A slim depth camera looks out low through the nose of a floor robot. We need the surround that holds it and closes the gap to the skin. In mm: y is negative toward the front, z is from the ground.

The skirt's opening is about 90.7 × 22.7 with round ends, centred at z 104, and the skin there lies near y −305. The surround goes in from behind. The camera is 110 × 15, with its face at y −285, centred at z 107. Its optics need 72 × 8 clear, and it has M3 threads in its face at x ±50.

Just underneath, a scrubbing head swings up. At its end stop its top edge reaches z 95 at y −289, and the two must not touch. The place gets splashed and knocked by mops. 2,000 a year.

It is a short tunnel with ears, so I mould it in ABS, mostly 2 mm thick. The mouth is cut flush with the skirt's curve, and about 0.4 mm is left round it in the opening. Sealing tape in this gap holds the surround in the skirt against knocks, and keeps splashes out. Inside, the tunnel narrows toward a slot of 80 × 10.5 mm, which clears the optics by 4 mm at each end.

The rising head sets the floor. A level one at z 93 would be hit, so from y −310 it climbs rearward at 14°. At y −289 it is at z 98, about 3 mm above the head at its stop. The camera loses nothing by it, as the slot's lower edge is higher still.

At the back two ears reach out to 109 mm overall, 2.8 mm thick, with 3.4 mm holes at x ±50. The camera's face lies against them, and its screws go in from the front before the surround is fitted.

The model, in FreeCAD:

```python
"""Low bezel."""

import math

import FreeCAD as App
import Part
from FreeCAD import Vector

FAR = 400  # past the robot on every side
CLEAR = {3: 3.4, 4: 4.5, 5: 5.5, 6: 6.6}  # clearance holes
BODY = [(105, 256, -290, 317, 20, 3.1, 4.2, 0), (157, 254, -287, 315, 20, 3.1, 4.2, 0), (217, 251, -284, 313, 20, 3.0, 4.2, 0),
        (278, 247, -280, 311, 20, 2.9, 4.2, 0), (338, 241, -275, 308, 20, 2.8, 4.2, 0), (384, 236, -270, 305, 20, 2.72, 4.2, 0),
        (400, 233.5, -268, 303, 20, 2.68, 4.2, 0), (416, 229, -265.5, 301, 20, 2.62, 4.2, 0), (431, 224.5, -263, 298.5, 20, 2.56, 4.2, 0),
        (447, 222.5, -261.5, 297, 20, 2.53, 4.2, 0), (505, 221, -260, 295, 20, 2.5, 4.2, 0)]
FLARE = [(70, 284.5, -319.5, 319.5, 20, 10, 4.2, 0.08), (87, 284, -319, 319, 20, 10, 4.2, 0.08), (94, 283, -316, 318.5, 20, 9.6, 4.2, 0.08),
         (101, 282, -308.5, 318, 20, 8.2, 4.2, 0.08), (108, 279, -300.5, 317.5, 20, 6.2, 4.2, 0.07), (113, 271, -295, 317, 20, 4.7, 4.2, 0.04),
         (117, 260, -291, 316.6, 20, 3.5, 4.2, 0.01), (123, 255.5, -289, 316.3, 20, 3.1, 4.2, 0)]
LOW_Z, LOW, LOW_WINDOW_Z, LOW_WINDOW, LOW_BACK = 104, (90, 22), 107, (80, 10.5), -285  # low camera
LOW_HEEL, LOW_SLOPE = -310, 14  # from here the floor of its tunnel rises over the lifted head
BEZEL_WALL = 2
LOW_BOSS_X, LOW_EAR = 50, 2.8


def oblong(w, h, y, z, grow=0):
    """The outline of a rounded rectangle that looks forward, about (0, y, z)."""
    w, h, r = w / 2 + grow, h / 2 + grow, h / 2 - 0.5 + grow
    a, b, m = w - r, h - r, r * math.sqrt(0.5)

    def at(u, v):
        return Vector(u, y, z + v)

    return Part.Wire([
        Part.LineSegment(at(-a, -h), at(a, -h)).toShape(),
        Part.Arc(at(a, -h), at(a + m, -b - m), at(w, -b)).toShape(),
        Part.LineSegment(at(w, -b), at(w, b)).toShape(),
        Part.Arc(at(w, b), at(a + m, b + m), at(a, h)).toShape(),
        Part.LineSegment(at(a, h), at(-a, h)).toShape(),
        Part.Arc(at(-a, h), at(-a - m, b + m), at(-w, b)).toShape(),
        Part.LineSegment(at(-w, b), at(-w, -b)).toShape(),
        Part.Arc(at(-w, -b), at(-a - m, -b - m), at(-a, -h)).toShape(),
    ])


def slot(w, h, depth):
    """A slot about the camera's window, drawn forward from LOW_BACK."""
    r = h / 2
    a = w / 2 - r

    def at(u, v):
        return Vector(u, LOW_BACK, LOW_WINDOW_Z + v)

    outline = Part.Wire([
        Part.LineSegment(at(-a, -r), at(a, -r)).toShape(),
        Part.Arc(at(a, -r), at(a + r, 0), at(a, r)).toShape(),
        Part.LineSegment(at(a, r), at(-a, r)).toShape(),
        Part.Arc(at(-a, r), at(-a - r, 0), at(-a, -r)).toShape(),
    ])
    return Part.Face(outline).extrude(Vector(0, -depth, 0))


def between(rows, at, keys=None):
    """The row at a place, on curves through the given rows that never overshoot them."""
    keys = keys or [r[0] for r in rows]
    rates = [[(v - u) / (q - p) for u, v in zip(a, b)] for a, b, p, q in zip(rows, rows[1:], keys, keys[1:])]
    slopes = [rates[0], *([2 * p * q / (p + q) if p * q > 0 else 0 for p, q in zip(a, b)] for a, b in zip(rates, rates[1:])), rates[-1]]
    k = min(max(sum(key <= at for key in keys) - 1, 0), len(rows) - 2)
    h = keys[k + 1] - keys[k]
    t = (at - keys[k]) / h
    return [(1 + 2 * t) * (1 - t) ** 2 * a + t * (1 - t) ** 2 * h * p + t * t * (3 - 2 * t) * b + t * t * (t - 1) * h * q
            for a, b, p, q in zip(rows[k], rows[k + 1], slopes[k], slopes[k + 1])]


def plan_point(row, angle):
    """A point of a plan section; angle 0 is the rear, 180 the front."""
    z, half, front, rear, wide, n_front, n_rear, taper = row
    s, c = math.sin(math.radians(angle)), math.cos(math.radians(angle))
    n = n_rear if c > 0 else n_front
    r = (abs(s) ** n + abs(c) ** n) ** (-1 / n)
    return Vector(half * r * s * (1 - taper * max(-r * c, 0) ** 1.4), wide + r * c * (rear - wide if c > 0 else wide - front), z)


def loop(row, count=40):
    curve = Part.BSplineCurve()
    curve.interpolate(Points=[plan_point(row, -360 * k / count) for k in range(count)],
                      PeriodicFlag=True, Parameters=[float(k) for k in range(count + 1)])
    return Part.Wire([curve.toShape()])


def lofted(rows, count):
    """A smooth solid through plan sections at even steps."""
    keys = [0]
    for a, b in zip(rows, rows[1:]):
        keys.append(keys[-1] + math.hypot(b[0] - a[0], (abs(b[1] - a[1]) + abs(b[2] - a[2])) / 2))
    wires = [loop(between(rows, keys[-1] * k / (count - 1), keys)) for k in range(count)]
    return Part.makeLoft(wires, True, False, False, 8)


def low_eye(front, back, end=LOW_BACK):
    """The tunnel of the low camera, grown so much at each end."""
    return Part.makeLoft([oblong(*LOW, -330, LOW_Z, front), oblong(*LOW, end, LOW_Z, back)], True, True)


def under_low_eye(up=0.0, end=LOW_BACK + 10):
    """The room under the sloping floor of the low camera's tunnel."""
    front, back = (Vector(-FAR, y, LOW_Z - LOW[1] / 2 + up + (y - LOW_HEEL) * math.tan(math.radians(LOW_SLOPE))) for y in (-340, end))
    outline = Part.makePolygon([front, Vector(-FAR, front.y, 50), Vector(-FAR, back.y, 50), back, front])
    return Part.Face(outline).extrude(Vector(2 * FAR, 0, 0))


tub = lofted(FLARE + [between(BODY, z) for z in (140, 170, 210)], 30)

bezel = low_eye(-0.3, 0.15).cut(under_low_eye()).common(tub)
bezel = bezel.fuse(slot(2 * LOW_BOSS_X + 9, 9, LOW_EAR)).removeSplitter()  # ears for the camera
bezel = bezel.cut(low_eye(-1.5, -2.6, LOW_BACK - BEZEL_WALL).cut(under_low_eye(BEZEL_WALL)))
bezel = bezel.cut(slot(*LOW_WINDOW, LOW_EAR))
for x in (-LOW_BOSS_X, LOW_BOSS_X):
    bezel = bezel.cut(Part.makeCylinder(CLEAR[3] / 2, LOW_EAR, Vector(x, LOW_BACK, LOW_WINDOW_Z), Vector(0, -1, 0)))

result = bezel.removeSplitter()
Part.show(result)
```
